The index mirror of a sextant, a glass disc 42 mm across and 3 mm thick, must be pressed gently but without play onto three supports in its round cell. The supports lie 19 mm from the centre, 120 degrees apart; one is a screw that tilts the mirror by up to half a degree, moving the glass there by 0.25 mm either way. At mid-setting the glass stands 0.4 mm proud of the cell's rim. That rim is 49 mm across outside and 42.2 mm inside, and has three M1.6 threads at radius 22.9, midway between the supports. The instrument meets salt spray, and 300 are built a year.

Glass that is pressed between its supports bends, and a bent mirror blurs the image. So the force must land exactly over the three supports, and must keep up as the screw moves.

A flat ring does both. It is cut from 0.5 mm stainless spring strip, 49 mm outside and 42.6 mm inside, with three round tabs that reach 3 mm over the glass, each above a support. The screws hold it midway between the tabs through 1.8 mm holes. Since the glass stands proud, the ring bends up by 0.4 mm at each tab, and by 0.15 to 0.65 mm over the screw's range, so it never goes slack.

Treated as a beam clamped at two screws, 48 mm apart along the ring, it presses with roughly 4 N a tab at mid-setting, and with 2 to 7 N above the tilting screw over its range, against a mirror that weighs 0.1 N. It needs no forming.

The model, in FreeCAD:

```python
"""Mirror spring. Flat as cut; the mirror stands proud of its cell, and bends the ring between the screws."""

import math

import FreeCAD as App
import Part
from FreeCAD import Vector

CLEAR = {1.6: 1.8, 2.5: 2.9, 3: 3.4, 4: 4.5}  # clearance holes


def polar(r, angle):
    """A place by its radius from the ring's centre and its angle from -Y, counter-clockwise."""
    return Vector(r * math.sin(math.radians(angle)), -r * math.cos(math.radians(angle)), 0)


CELL_D = 49
RETAINER_T, RETAINER_BORE, RETAINER_TAB = 0.5, 42.6, (5, 20.5)  # of each tab: its diameter, and the radius at which its centre lies
RETAINER_SCREWS = [polar((CELL_D + RETAINER_BORE) / 4, a) for a in (60, 180, 300)]

tab = Part.makeCylinder(RETAINER_TAB[0] / 2, RETAINER_T, Vector(RETAINER_TAB[1], 0, 0))
tabs = [tab.rotated(Vector(0, 0, 0), Vector(0, 0, 1), a) for a in (-90, 30, 150)]
screw_holes = [Part.makeCylinder(CLEAR[1.6] / 2, RETAINER_T, p) for p in RETAINER_SCREWS]

ring = (
    Part.makeCylinder(CELL_D / 2, RETAINER_T)
    .cut(Part.makeCylinder(RETAINER_BORE / 2, RETAINER_T))
    .fuse(tabs)
    .cut(screw_holes)
    .removeSplitter()
)

result = ring
Part.show(result)
```
